- Carries a robot's lamp mast 230 mm above the deck and bridges the power contactors there. Its sides also cool four lamp ballasts.
- Datum: mast axis on the deck's top. Sizes in mm.
- Deck: M5 threads 164 either side, at 90 ahead, 0 and 90 behind.
- Mast: six M8 screws from below, one of them straight left, and two 6 mm dowels 30 degrees either side of that one, all on a 150 circle; air passes up its middle.
- Fan, 92 square, hangs below: M4 on an 82.5 square.
- Four lamp-plate posts: M6, on a 204 circle, the first 39 left and 94 behind.
- Ballasts, 100 x 170: two each side, 56 ahead and behind, 115 up; M4 fixings 186 apart.
- Circuit board, 200 x 76, faces forward, 166 up; six M3 standoffs in two rows 64 apart, at the middle and 94 either side.
- Earth lead: M4 screw in front, 118 to the right, 145 up.
- Batteries begin 130 behind.
- Load: 250 N in any direction, 1328 up.
- 400 a year.

One folded sheet can be bridge, cooling plate and board panel together. I take 5 mm 5052-H32, which conducts heat well and bends at a 7.5 mm radius.

The legs stand 290 mm apart outside, with feet turned outward, where their screws can be reached until the ballasts hang over them. A sideways push puts 275 N m into the top, a couple of 963 N at the legs. Between mast screws and leg that gives 963 x 67.5 / 858 = 76 MPa, against a yield of about 190. The feet see most from a push fore or aft, when one screw on each side pulls with 922 N. Over some 35 mm of foot that is 922 x 21.5 / 146 = 136 MPa.

Front and rear edges are folded down and stiffen the top. The front flange is 112 mm deep, because it carries the board. The rear one is 34 mm.

An 89 mm opening passes the fan's air. Ballast nuts are pressed in, as the legs' inner faces are hard to reach. Dowel holes and holes beside a bend are drilled in a jig after folding, because bending would shift or stretch them.

The part in FreeCAD (millimetres):

```python
"""Tower stand. Bridges the lamp contactors, carries the mast, and is the ballasts' cooling plate.

z is up from the floor, so the deck's top lies at z = 305 (DECK_TOP); the front is -y and the left +x.
"""

import math
import FreeCAD as App
import Part
from FreeCAD import Vector

TUB_TOP = 300
DECK_T = 5
DECK_TOP = TUB_TOP + DECK_T
CLINCH_HOLE = {4: 5.4, 5: 6.4}
BALLAST_Y = 56
BALLAST_Z = 420
BALLAST_PITCH = 186
MAST_FAN = 92
MAST_FAN_PITCH = 82.5
LAMP_BOARD = (200, 76)
STAND_HALF, STAND_DEEP, STAND_TOP, STAND_T, STAND_FOOT = 145, 118, 535, 5, 175
STAND_APRONS, STAND_BEND_R = (112, 34), 7.5  # front and rear flange, and the radius of all its bends
MAST_BOLT_R = 75
DOWEL = (6, 12)
UP = Vector(0, 0, 1)
FORE, AFT = Vector(0, -1, 0), Vector(0, 1, 0)
SIDES = (1, -1)
XZ = App.Rotation(Vector(1, 0, 0), 90)
YZ = App.Rotation(Vector(1, 1, 1), 120)


def polar(radius, degrees):
    return radius * math.cos(math.radians(degrees)), radius * math.sin(math.radians(degrees))


def both(half):
    return -half, half


def holes(seats, d, deep=12, out=UP):
    """A drill for a hole under each seat, in a face that looks out."""
    return [Part.makeCylinder(d / 2, deep + 1, seat + out, out * -1) for seat in seats]


def outline(corners):
    """A face through square corners (u, v, radius)."""
    points = [Vector(u, v, 0) for u, v, radius in corners]
    count = len(points)
    turns = []
    for k, point in enumerate(points):
        radius = corners[k][2]
        back = (points[k - 1] - point).normalize()
        ahead = (points[(k + 1) % count] - point).normalize()
        middle = point + (back + ahead) * (radius * (1 - math.sqrt(0.5)))
        turns.append((point + back * radius, middle, point + ahead * radius))
    edges = []
    for k, (start, middle, end) in enumerate(turns):
        if corners[k][2] > 0:
            edges.append(Part.Arc(start, middle, end).toShape())
        edges.append(Part.makeLine(end, turns[(k + 1) % count][0]))
    return Part.Face(Part.Wire(edges))


def bent(plane, path, t, span, radius):
    """Sheet of thickness t, lying left of path and bent square at its corners; span is its extent square to the plane."""
    points = [Vector(u, v, 0) for u, v in path]
    ways = [(b - a).normalize() for a, b in zip(points, points[1:])]
    near, far = [], []
    for k, point in enumerate(points):
        a, b = ways[max(k - 1, 0)], ways[min(k, len(ways) - 1)]
        other = point + Vector(-(a + b).y, (a + b).x, 0) * (t / (1 + a.dot(b)))
        if k in (0, len(points) - 1):
            radii = (0, 0)
        elif a.cross(b).z > 0:
            radii = (radius + t, radius)
        else:
            radii = (radius, radius + t)
        near.append((point.x, point.y, radii[0]))
        far.append((other.x, other.y, radii[1]))
    sheet = outline(near + far[::-1]).extrude(Vector(0, 0, span[1] - span[0]))
    sheet.translate(Vector(0, 0, span[0]))
    return sheet.transformed(App.Placement(Vector(0, 0, 0), plane).toMatrix())


def circle(radius, count, start=0, z=0):
    return [Vector(*polar(radius, start + k * 360 / count), z) for k in range(count)]


LAMP_BOARD_Z = STAND_TOP - 64
MAST_FAN_FIXINGS = [Vector(x, y, STAND_TOP) for x in both(MAST_FAN_PITCH / 2) for y in both(MAST_FAN_PITCH / 2)]
STAND_SCREW_SEATS = [Vector(x, y, DECK_TOP + STAND_T) for x in both(STAND_FOOT - 11) for y in (-90, 0, 90)]
MAST_FOOT_FIXINGS = circle(MAST_BOLT_R, 6, z=STAND_TOP)
FOOT_DOWELS = [Vector(*polar(MAST_BOLT_R, turn), STAND_TOP) for turn in both(30)]
POSTS = circle(102, 4, 67.5, STAND_TOP)
STAND_EARTH = Vector(-118, -STAND_DEEP, 450)
STANDOFF_HOLES = [
    Vector(x, -STAND_DEEP + STAND_T, LAMP_BOARD_Z + z)
    for x in (-(LAMP_BOARD[0] - 12) / 2, 0, (LAMP_BOARD[0] - 12) / 2)
    for z in both((LAMP_BOARD[1] - 12) / 2)
]

inside, under, corner = STAND_HALF - STAND_T, STAND_TOP - STAND_T, 3 * STAND_T
side = [(inside, under), (inside, DECK_TOP), (STAND_FOOT, DECK_TOP)]
bridge = bent(XZ, [(-x, z) for x, z in side[::-1]] + side, STAND_T, both(STAND_DEEP - corner), STAND_BEND_R)
edge = STAND_DEEP - STAND_T
aprons = bent(
    YZ,
    [(-edge, STAND_TOP - STAND_APRONS[0]), (-edge, under), (edge, under), (edge, STAND_TOP - STAND_APRONS[1])],
    STAND_T,
    both(STAND_HALF - corner),
    STAND_BEND_R,
)
stand = bridge.fuse(aprons).removeSplitter()

drills = holes(STAND_SCREW_SEATS, 6, 5)
drills += holes(MAST_FOOT_FIXINGS, 9, 5)
drills += holes(POSTS, 6.6, 5)
drills += holes([Vector(0, 0, STAND_TOP)], MAST_FAN - 3, 5)
drills += holes(MAST_FAN_FIXINGS, 4.5, 5)
drills += holes(FOOT_DOWELS, DOWEL[0] + 0.1, 5)
for way in SIDES:
    ballast_fixings = [
        Vector(way * STAND_HALF, y, BALLAST_Z + z) for y in both(BALLAST_Y) for z in both(BALLAST_PITCH / 2)
    ]
    drills += holes(ballast_fixings, CLINCH_HOLE[4], out=Vector(way, 0, 0))
drills += holes([STAND_EARTH], CLINCH_HOLE[4], out=FORE)
drills += holes(STANDOFF_HOLES, 4.2, out=AFT)

result = stand.cut(drills).removeSplitter()
Part.show(result)
```
